The small glazed door of a lantern has two upright stiles, and this part joins them at top and bottom, 100,000 a year. Measure from the door's centreline and front face. The door is 94 mm wide and 174 mm high. The stiles are 0.8 mm angles: their front legs cover 37 to 47 mm from the centreline, their side legs have inner faces at 46.2 mm, and the inside fold radius is 0.6 mm. A pane of 91 x 171 x 2 mm, weighing 78 g, goes in from behind after the door is coated. This part has to carry it, hide its edge, and hold it without rattle, yet let it be changed with pliers. It gets warm, and damp outdoors.

An angle does most of this in one piece. Its 10 mm face lies behind the stiles and covers the edge of the glass, and its 3.6 mm flange carries the pane. Two tabs on the flange then make separate clips needless.

It is stamped from 0.8 mm DC01, the same sheet as in the roll-formed stiles it is spot welded to. The length is 91.2 mm, so its ends stop where the stiles' folds begin and the faces lie flat together over 8.6 mm at each end.

With a flange at top and bottom the pane has 1.4 mm of room in height. The tabs are 8 mm wide and 50 mm apart. They stay straight through tumbling, welding and powder coating, and are folded over the glass by 105 degrees. Leaning past upright, their tips end about 0.2 mm from the pane, which the coats nearly fill. The coat may craze at the fold.

The part in OpenSCAD (millimetres):

```openscad
// Rail, drawn as the lower one with its tabs folded.
//
// x = 0 is the door's centreline, y = 0 lies 0.8 mm behind the door's front face, and z = 0 is the door's lower edge.

$fn = 96;

WIDTH = 120; // over the posts
SHEET = 0.8;
BEND_R = 0.6; // inside radius of the frame's folds
POST_LEG = 11;
FOLD = SHEET + BEND_R;
GAP = 2;
DOOR_FACE = 10;
RAIL_DEPTH = 3.6;
DOOR_WIDTH = WIDTH - 2 * (POST_LEG + GAP);
RAIL_LENGTH = DOOR_WIDTH - 2 * FOLD;
RAIL_TAB_PITCH = 50; // two glass tabs on each rail
RAIL_TAB_WIDTH = 8;
RAIL_TAB_LENGTH = 4.5;
RAIL_TAB_FOLD = 105;

eps = 0.01;

// Point on a bend, seen from the bend's centre.
function on_bend(radius, degrees) =
    [radius * sin(degrees), -radius * cos(degrees)];

// Arc of a bend as a list of points.
function bend(centre, radius, from, to) =
    let (steps = ceil($fn * abs(to - from) / 360))
    [for (i = [0 : steps]) centre + on_bend(radius, from + (to - from) * i / steps)];

// Extrudes a section drawn in y and z, half the width to each side of x = 0.
module across(width) {
    rotate([90, 0, 90])
        linear_extrude(height = width, center = true)
            children();
}

// folded angle with its heel at the origin
module angle() {
    centre = [FOLD, FOLD];
    across(RAIL_LENGTH)
        polygon(concat(
            [[RAIL_DEPTH, 0], [RAIL_DEPTH, SHEET]],
            bend(centre, BEND_R, 0, -90),
            [[SHEET, DOOR_FACE], [0, DOOR_FACE]],
            bend(centre, FOLD, -90, 0)
        ));
}

// glass tab, folded up from the rear edge of the flange
module tab() {
    fold = RAIL_TAB_FOLD;
    centre = [RAIL_DEPTH, FOLD];
    leg = RAIL_TAB_LENGTH * [cos(fold), sin(fold)];
    across(RAIL_TAB_WIDTH)
        polygon(concat(
            [[RAIL_DEPTH - eps, 0]],
            bend(centre, FOLD, 0, fold),
            [
                centre + on_bend(FOLD, fold) + leg,
                centre + on_bend(BEND_R, fold) + leg
            ],
            bend(centre, BEND_R, fold, 0),
            [[RAIL_DEPTH - eps, SHEET]]
        ));
}

union() {
    angle();
    for (x = [-RAIL_TAB_PITCH / 2, RAIL_TAB_PITCH / 2])
        translate([x, 0, 0])
            tab();
}
```
